Two identical discs, one turned over, work as the slow gears of a reducer inside forty 7 mm pins on a 165 mm circle, and each crank turn must move them on by one pin. Measured from the disc's own axis, three cranks with a 1.5 mm throw drive each disc through rollers that run directly in it, on a 44 mm circle at radius 46.875 mm; midway between them pass three posts, rounded triangles with 10 mm corner radii centred, from the pins' axis, at radius 42 mm and at radius 56 mm, 16.5° to either side, with backs arched to a 66 mm radius about that axis, and a 33.75 mm pinion passes through the middle. The pair fits between ribs 22.2 mm apart, with its middles 12 mm apart, and orbits at up to 2,000 r/min in grease. Each disc carries 539 Nm rated and 1,348 Nm at start, with almost no play; 6,000 are needed a year.

One pin per crank turn means 39 lobes in 40 pins. The rim is a shortened epicycloid offset by the pin radius. Its working flanks stay 0.001 mm from the pins, while tips and roots are eased to 0.015 mm, where a pin has little lever.

Rollers and pins run directly on the disc, so it is forged in 16MnCr5, machined, carburised, and ground on faces, bores and lobes. The lobes stand a quarter pitch off the bores, which lets one form serve both places when turned over.

The body is 10 mm thick. A raised ring, 140 to 154 mm across and 1 mm high, meets its twin on the other disc, so no loose spacer is needed, and 0.2 mm of end play remains. Windows with 12.5 mm corners clear the posts by 1 mm through the whole orbit. The 43 mm centre hole leaves 40 mm always open for the pinion. The thinnest wall, 3.4 mm, lies between that hole and a roller bore.

The model, in CadQuery:

```python
"""Cycloid disc."""

import math
import cadquery as cq

MODULE = 1.25
GEAR_TEETH = 50
PINION_TEETH = 25
CRANKS = 3
CRANK_R = MODULE * (GEAR_TEETH + PINION_TEETH) / 2
PINS, PIN_D, PIN_CIRCLE = 40, 7, 165
LOBES = PINS - 1
THROW = 1.5  # eccentricity of the cranks
FLANK_GAP, TIP_GAP = 0.001, 0.015  # between pin and lobe, on the working flanks and at tips and roots
DISC_W, DISC_GAP = 10, 2  # a raised ring on each disc bridges half of the gap
LEAD = 1
ECCENTRIC_D = 32
ROLLER_D = 6
DISC_BORE = ECCENTRIC_D + 2 * ROLLER_D
RIM_EDGE = 0.3
MOUTH = 0.4  # countersink of a through hole, unless another is given
POST_ANGLE = 180 / CRANKS  # the posts stand midway between the cranks
POST_INNER_R, POST_OUTER_R, POST_SPREAD, POST_CORNER = 42, 56, 16.5, 10  # centres and radius of a post's corners
DISC_HOLE = 43
DISC_RING_OD, DISC_RING_BORE = 154, 140  # the discs run on each other on these rings
WINDOW_CORNER = POST_CORNER + THROW + 1  # a millimetre clear of the post over the whole orbit
LOBE_PHASE = -90 / LOBES  # a quarter pitch, so that a disc turned over is its own partner
LOBE_POINTS = 48


def polar(radius, angle):
    return radius * math.cos(math.radians(angle)), radius * math.sin(math.radians(angle))


def ring_of(radius, count, start=0):
    return [polar(radius, start + 360 * k / count) for k in range(count)]


CRANK_PLACES = ring_of(CRANK_R, CRANKS)


def turned(*corners):
    """A body of revolution about z, from the (radius, height) corners of its half section."""
    return cq.Workplane("XZ").polyline(corners).close().revolve(360, (0, 0, 0), (0, 1, 0))


def through_hole(d, length, edge=MOUTH):
    """The room of a hole that is countersunk at both ends; it runs up from z = 0."""
    return turned((0, 0), (d / 2 + edge, 0), (d / 2, edge), (d / 2, length - edge), (d / 2 + edge, length), (0, length))


def all_round(pitch, count):
    """The outline that count copies of one pitch of it close."""
    return cq.Wire.assembleEdges(
        [pitch.rotate(cq.Vector(0, 0, 0), cq.Vector(0, 0, 1), 360 * k / count) for k in range(count)]
    )


def lobe_point(share, off=0.0):
    """A point of the disc's ground rim, or off outside it, share pitches on from a root: the shortened epicycloid, offset by the pin's radius.
    It is eased only where a pin has little lever, so that the pins on the loaded side share the torque."""
    turn = 360 * share / LOBES
    arm = cq.Vector(*polar(PIN_CIRCLE / 2, turn + LOBE_PHASE))
    crank = cq.Vector(*polar(THROW, PINS * turn + LOBE_PHASE))
    pin, outward = arm - crank, (arm - crank * PINS).normalized()
    lever = pin.cross(outward).Length / (THROW * LOBES)
    gap = FLANK_GAP + (TIP_GAP - FLANK_GAP) * (1 - lever**2) ** 4
    return pin - outward * (PIN_D / 2 + gap - off)


def lobe_stations(count):
    """count steps of share from tip to tip, closest in the root, where the rim turns fastest."""
    return [0.2 * u + 0.3 * u**3 for u in (2 * k / count - 1 for k in range(count + 1))]


def post_corners():
    return polar(POST_INNER_R, POST_ANGLE), polar(POST_OUTER_R, POST_ANGLE - POST_SPREAD), polar(POST_OUTER_R, POST_ANGLE + POST_SPREAD)


def post_outline(corner):
    """One of the three posts, or of the discs' windows round them: a triangle with an arched back and corners of that radius."""
    inner, right, left = post_corners()
    return (
        cq.Workplane("XY")
        .moveTo(*left)
        .lineTo(*inner)
        .lineTo(*right)
        .threePointArc(polar(POST_OUTER_R, POST_ANGLE), left)
        .close()
        .offset2D(corner)
    )


lobe = cq.Edge.makeSpline([lobe_point(share) for share in lobe_stations(LOBE_POINTS)])  # from tip to tip
rim, window = all_round(lobe, LOBES), post_outline(WINDOW_CORNER).extrude(DISC_W)
centre_hole, bearing_bore = through_hole(DISC_HOLE, DISC_W, LEAD), through_hole(DISC_BORE, DISC_W, RIM_EDGE)

# the ring that runs on the other disc
ring = (
    cq.Workplane("XY", origin=(0, 0, DISC_W))
    .circle(DISC_RING_OD / 2)
    .circle(DISC_RING_BORE / 2)
    .extrude(DISC_GAP / 2)
)

disc = cq.Workplane("XY").add(rim).toPending().extrude(DISC_W).union(ring)
for k in range(CRANKS):
    disc = disc.cut(window.rotate((0, 0, 0), (0, 0, 1), 360 * k / CRANKS))
disc = disc.cut(centre_hole)
for x, y in CRANK_PLACES:
    disc = disc.cut(bearing_bore.translate((x, y, 0)))

result = disc
```
